Cylinder for a reversible vane motor, 12,000 rpm, 6.9 bar, 4,000 a year. Datum: rotor axis at the cylinder's front face; distances in mm, seen from behind.

The rotor is 23.4 in diameter and 46.92 long and needs 0.04 clearance at each end. Its five vanes can slide out 3.5. Flat plates close both ends, clamped with 6 kN.

The cylinder sits in a 34 bore of the tool's body. Forward air arrives there through a 3.5 port underneath, 3.2 back and 3.6 left. Reverse air comes through a 4.2 port underneath, 17.4 back and 10.2 right. Spent air leaves into a groove round the bore, 25 to 44 back.

The front plate has a groove each side that leads air under the vanes. They start 9.5 left and right, 11 below the axis, and need air from the side in use. The plate also has a 3 mm hole, 3 right and 14 below, to line the two up.

Vanes rub on this wall all the time, so it is cast iron, turned, honed in the bore and ground on the ends. At 47 mm long it gives the rotor its 0.04 mm at each end.

The bore is 27 mm and lies 1.75 mm above the rotor's axis. Rotor and wall come within 0.05 mm at the bottom, which seals inlet from outlet, and stand 3.55 mm apart at the top, which suits the vanes' travel.

An inlet window 6.35 mm wide is milled on each side, open from 38 to 81 degrees past the seal. The forward one reaches the front face, so it feeds its plate groove directly, and a shallow channel links it to the port below. The reverse one lies further back and needs a 2.5 mm hole to the front.

Three 5 mm holes let spent air out at the top, where the wall is 1.7 mm. A 2.5 mm hole in the front face holds a spring pin for the plate.

The model, in CadQuery:

```python
"""Cylinder."""

import cadquery as cq

PLAY = 0.04
MOTOR_D, CYLINDER_BORE, CYLINDER_LENGTH, ECCENTRIC = 34, 27, 47, 1.75
MOTOR_PIN_D = 2.5
MOTOR_PIN_DEPTH = 5
MOTOR_PIN_Y = 3
MOTOR_PIN_Z = -14
WINDOW_W, WINDOW_Y, WINDOW_FLOOR, CHANNEL_FLOOR = 6.35, 7.5, -2, -13  # the inlets are open from 38 to 81 degrees past the seal line
START_HOLE_D, START_HOLE = 2.5, (9.5, -11)  # leads reverse air under the vanes; the forward window is open to the plate
OUTLET_D, OUTLET_X = 5, (54, 60.5, 67)
X_REAR_PLATE = 73
X_CYLINDER = X_REAR_PLATE - CYLINDER_LENGTH
X_VALVES = 31
VALVE_THREAD_END = 10
VALVE_CORE_DEPTH = 14.7
LINK_Y = -3.6
X_RISER = X_VALVES + (VALVE_THREAD_END + VALVE_CORE_DEPTH) / 2
REVERSE_WINDOW_AT = X_RISER - X_CYLINDER


def rod(d, length, edge=0.3):
    """A plain round with broken edges."""
    return cq.Workplane("XY").circle(d / 2).extrude(length).faces("<Z or >Z").edges().chamfer(edge)


def drill(x, y, d, depth):
    """A blind hole that ends in the drill's point."""
    return (
        cq.Workplane("XZ", origin=(x, y, 0))
        .polyline([(0, 0), (d / 2, 0), (d / 2, depth), (0, depth + 0.3 * d)])
        .close()
        .revolve(360, (0, 0), (0, 1))
    )


cylinder = rod(MOTOR_D - PLAY, CYLINDER_LENGTH)
cylinder = cylinder.cut(cq.Workplane("XY").center(0, ECCENTRIC).circle(CYLINDER_BORE / 2).extrude(CYLINDER_LENGTH))

for edge, floor in ((-WINDOW_Y, WINDOW_FLOOR), (LINK_Y + WINDOW_W / 2, CHANNEL_FLOOR)):  # forward window, and the channel that feeds it
    cylinder = cylinder.cut(
        cq.Workplane("XZ", origin=(edge - MOTOR_D / 2, floor, 0))
        .rect(MOTOR_D, 2 * WINDOW_W)
        .extrude(MOTOR_D)
        .edges("|Y")
        .fillet(WINDOW_W / 2)
    )

cylinder = cylinder.cut(
    cq.Workplane("XZ", origin=(WINDOW_Y + MOTOR_D / 2, WINDOW_FLOOR, REVERSE_WINDOW_AT))
    .slot2D(MOTOR_D, WINDOW_W)
    .extrude(MOTOR_D)
)
cylinder = cylinder.cut(drill(*START_HOLE, START_HOLE_D, REVERSE_WINDOW_AT))
cylinder = cylinder.cut(
    cq.Workplane("XZ")
    .pushPoints([(0, x - X_CYLINDER) for x in OUTLET_X])
    .circle(OUTLET_D / 2)
    .extrude(-MOTOR_D)
)
cylinder = cylinder.cut(drill(MOTOR_PIN_Y, MOTOR_PIN_Z, MOTOR_PIN_D, MOTOR_PIN_DEPTH))

result = cylinder
```
